A control box of 2 mm sheet stands on a single post, and its floor is too weak for that alone. With the post's axis as zero, the floor is 386 mm wide, evenly to both sides, and reaches 80 mm forward and 125 mm back. Under it lies the post's 90 mm flange with four M5 threads on a 74 mm circle, at 45° to the box's sides. Cables come up through a 30 mm hole in the middle. Someone leaning on the box's top edge, 285 mm up, with 150 N puts 43 N m on the joint. This piece goes inside the box to spread that load; 40 a year are needed.

The moment arrives on a screw pattern only 52 mm square, so each screw on the pulled side sees about 410 N. Thin sheet would dish there and the box would rock. A 4 mm plate of S235 on the floor makes it nine times as stiff (4³ + 2³ against 2³), even if the two only lie on each other.

It measures 300 × 185 mm and stops 10 mm short of the box's outer faces at front and back, clear of the folded corner. That carries the load out near the walls, where the box is stiff. Welding it to the floor ties both together.

The middle hole is 38 mm, 4 mm clear of the cable hole all round. Four 5.5 mm holes match the flange. The plate is laser-cut, tumbled, and powder-coated with the box.

The model, in FreeCAD:

```python
"""Box doubler."""

import FreeCAD as App
import Part
from FreeCAD import Vector
from math import cos, radians, sin

Z = Vector(0, 0, 1)
CLEAR = {3: 3.4, 4: 4.5, 5: 5.5, 6: 6.6, 8: 9, 10: 11, 12: 13.5}  # ISO 273, medium


def polar(radius, angle):
    return radius * cos(radians(angle)), radius * sin(radians(angle))


def circle_of(d, count, start=0):
    return [polar(d / 2, start + 360 * k / count) for k in range(count)]


BOX_Y = (-80, 125)
SPIGOT_SCREWS = circle_of(74, 4, 45)
SPIGOT_BORE = 30
DOUBLER_W, DOUBLER_IN, DOUBLER_T = 300, 10, 4  # it spreads the spigot's moment over the box's floor


def block(x, y, z, r):
    """A block between three pairs of limits, its edges along z rounded by r."""
    box = Part.makeBox(x[1] - x[0], y[1] - y[0], z[1] - z[0], Vector(x[0], y[0], z[0]))
    upright = [e for e in box.Edges if e.BoundBox.ZLength > (z[1] - z[0]) / 2]
    return box.makeFillet(r, upright)


def make_box_doubler():
    plate = block(
        (-DOUBLER_W / 2, DOUBLER_W / 2),
        (BOX_Y[0] + DOUBLER_IN, BOX_Y[1] - DOUBLER_IN),
        (0, DOUBLER_T),
        r=8,
    )
    holes = [Part.makeCylinder((SPIGOT_BORE + 8) / 2, DOUBLER_T, Vector(0, 0, 0), Z)]
    holes += [Part.makeCylinder(CLEAR[5] / 2, DOUBLER_T, Vector(u, v, 0), Z) for u, v in SPIGOT_SCREWS]
    return plate.cut(holes)


result = make_box_doubler()
Part.show(result)
```
